Fingers and cables must be kept away from a robot's lifting slide and its belt pulley. This is the front half of the housing; a hood behind it covers the motor. Datum: bench top z = 0, head's middle w = 0, x to the rear.

- Back plate: side faces w = ±45, M4 threads at x = -117, z = 570 and 645.
- Hood: starts at x = -112.5, outer faces w = ±46.6 and z = 784; the two should look like one box.
- Pulley: top at z = 779.
- Tool plate: front face x = -166. Two ribs, 6 mm thick at w = ±33, stand out from it to x = -188, with their tops at z = 660. They travel 2 mm up and 100 mm down.
- Camera arm: on the +w side, top at z = 532.

The housing rides with the head and should be light. It must come off without disturbing the slide. We need 200 a year.

The ribs reach 18 mm beyond any front that clears the tool plate closely, so the cover lets them through. Its front stands at x = -170, leaving 2.5 mm behind it. Two slots 11 mm wide, open at the bottom, give each rib 2.5 mm a side. They end at z = 672, 10 mm above the ribs' highest point. Open slots also let the cover lift straight off.

The slots alone do not keep fingers out. With the slide down, the ribs' tops are at z = 560, and a tool plate that ends level with the slide's top comes down to z = 713 - 100 = 613. The 59 mm of slot above that would stand open to the slide, wide enough for a fingertip. So the tool plate's designer is asked to carry its front up from z = 713 to z = 775, 4 mm thick: its top then comes no lower than z = 675, so it closes the slots from behind at every height, and it still passes 5.5 mm under the lid. The robot must not run without that taller plate.

The shape is one 1.5 mm steel sheet with lid and both sides folded back from the front. The sides are 57 mm deep and the front 93 mm wide, so both bend without fouling each other. The lid's inside is 3.5 mm above the pulley.

On the +w side the lower edge stops at z = 535, just above the camera arm. On the -w side, where there is no arm, that would leave 27 mm open above the sill under the slide, whose top is at z = 508; the slide comes down to z = 523 and could crush a finger there. So that side, and the front outside both slots, run down to z = 505, 3 mm past the sill's top. Beside the camera arm the front's strip ends at w = 43, 2 mm short of the arm. Between the slots the edge stays at z = 535: the tool plate stands behind it at every height, and the parts on the plate's front need the room. Two 4.5 mm holes a side meet the back plate's threads. Powder coat matches the hood.

The part in build123d (millimetres):

```python
"""Z cover."""

import math
from build123d import *

def pm(half, middle=0):
    return (middle - half, middle + half)


def grid(us, vs):
    return [(u, v) for u in us for v in vs]


CLEAR = {3: 3.4, 4: 4.5, 5: 5.5, 6: 6.6, 8: 9.0}
T = 1.5  # all covers
BEND_R = 1.5
BEND = T + BEND_R  # outside radius of a fold
SEAM = 0.5
CORNER_R = 5.5  # inside corners of milled outlines and pockets
HOUSING_HALF = 46.6
HOUSING_FRONT = -170
HOUSING_SEAM = -113
HOUSING_LOW = 535
GUARD_LOW = 505  # on the near side and outside the slots, past the sill's top
GUARD_END = 43  # the front's strip beside the camera arm
HOUSING_TOP = 784
HOUSING_IN = HOUSING_HALF - T
BACK_X = (-122, -112)
BACK_MID = sum(BACK_X) / 2
HOUSING_SCREWS_Z = (570, 645)
TOOL_HALF = 36
RIB_T = 6
RIB_Z = (442, 660)
RIB_ROOM = 2.5
CUT = Mode.SUBTRACT
DOWN = (Align.CENTER, Align.CENTER, Align.MAX)


def on(way, level, points):
    """Places on the face that looks toward way at that level; a point gives the other two of x, y, z."""
    k = "XYZ".index(way[1])
    normal = [0, 0, 0]
    normal[k] = 1 if way[0] == "+" else -1
    return [Location(Plane(origin=(*p[:k], level, *p[k:]), x_dir=(0, 1, 0) if k == 0 else (1, 0, 0), z_dir=normal)) for p in points]


def toward(side, axis):
    return ("+" if side > 0 else "-") + axis


def across(axis, level):
    """A sketch plane whose two coordinates are the other two of x, y, z. It extrudes toward +x, -y or +z."""
    return {"X": Plane.YZ.offset(level), "Y": Plane.XZ.offset(-level), "Z": Plane.XY.offset(level)}[axis]


def block(xs, ys, zs, mode=Mode.ADD):
    with Locations((min(xs), min(ys), min(zs))):
        Box(*(max(s) - min(s) for s in (xs, ys, zs)), align=Align.MIN, mode=mode)


def drill(places, d, depth):
    with Locations(*places):
        Cylinder(d / 2, depth, align=DOWN, mode=CUT)


def window(places, length, width, depth, radius=CORNER_R):
    """A pocket with round corners; a slot if the radius is half its width."""
    with BuildSketch(*[Plane(p) for p in places]) as opening:
        if 2 * radius < width:
            RectangleRounded(length, width, radius)
        else:
            SlotOverall(length, width)
    extrude(opening.sketch, amount=-depth, mode=CUT)


def fold(axis, span, corners):
    """Sheet folded all one way, through its outside corners as seen along axis, drawn over the span."""
    points = [Vector(p) for p in corners]
    ways = [(b - a).normalized() for a, b in zip(points, points[1:])]
    hand = math.copysign(1, ways[0].cross(ways[1]).Z)
    inward = [Vector(-w.Y, w.X) * hand for w in ways]
    mitres = [inward[0], *((a + b) / (1 + a.dot(b)) for a, b in zip(inward, inward[1:])), inward[-1]]
    inside = [p + m * T for p, m in zip(points, mitres)]
    with BuildSketch(across(axis, max(span) if axis == "Y" else min(span))) as section:
        with BuildLine():
            FilletPolyline(*points, radius=BEND)
            FilletPolyline(*inside, radius=BEND_R)
            Line(points[0], inside[0])
            Line(points[-1], inside[-1])
        make_face()
    extrude(section.sketch, amount=max(span) - min(span), dir=across(axis, 0).z_dir)


RIBS = pm(TOOL_HALF - RIB_T / 2)

lid = HOUSING_HALF - BEND - SEAM
with BuildPart() as cover:
    fold("Z", (GUARD_LOW, HOUSING_TOP - BEND - SEAM), [(HOUSING_SEAM, -HOUSING_HALF), (HOUSING_FRONT, -HOUSING_HALF), (HOUSING_FRONT, HOUSING_HALF), (HOUSING_SEAM, HOUSING_HALF)])
    fold("Y", pm(lid), [(HOUSING_FRONT, HOUSING_TOP - 10), (HOUSING_FRONT, HOUSING_TOP), (HOUSING_SEAM, HOUSING_TOP)])
    for side in (-1, 1):
        block((HOUSING_FRONT + BEND + SEAM, HOUSING_SEAM), (side * HOUSING_IN, side * HOUSING_HALF), (HOUSING_TOP - 10, HOUSING_TOP - T))
        drill(on(toward(side, "Y"), side * HOUSING_HALF, grid([BACK_MID], HOUSING_SCREWS_Z)), CLEAR[4], T)
    window(on("-X", HOUSING_FRONT, grid(RIBS, [HOUSING_LOW])), RIB_T + 2 * RIB_ROOM, 2 * (RIB_Z[1] + 12 - HOUSING_LOW), T, 2)
    block((HOUSING_FRONT - 1, 0), RIBS, (0, HOUSING_LOW), CUT)  # room for the parts on the tool plate's front
    block((HOUSING_FRONT - 1, 0), (GUARD_END, HOUSING_HALF + 1), (0, HOUSING_LOW), CUT)  # room for the camera arm

result = cover.part
```
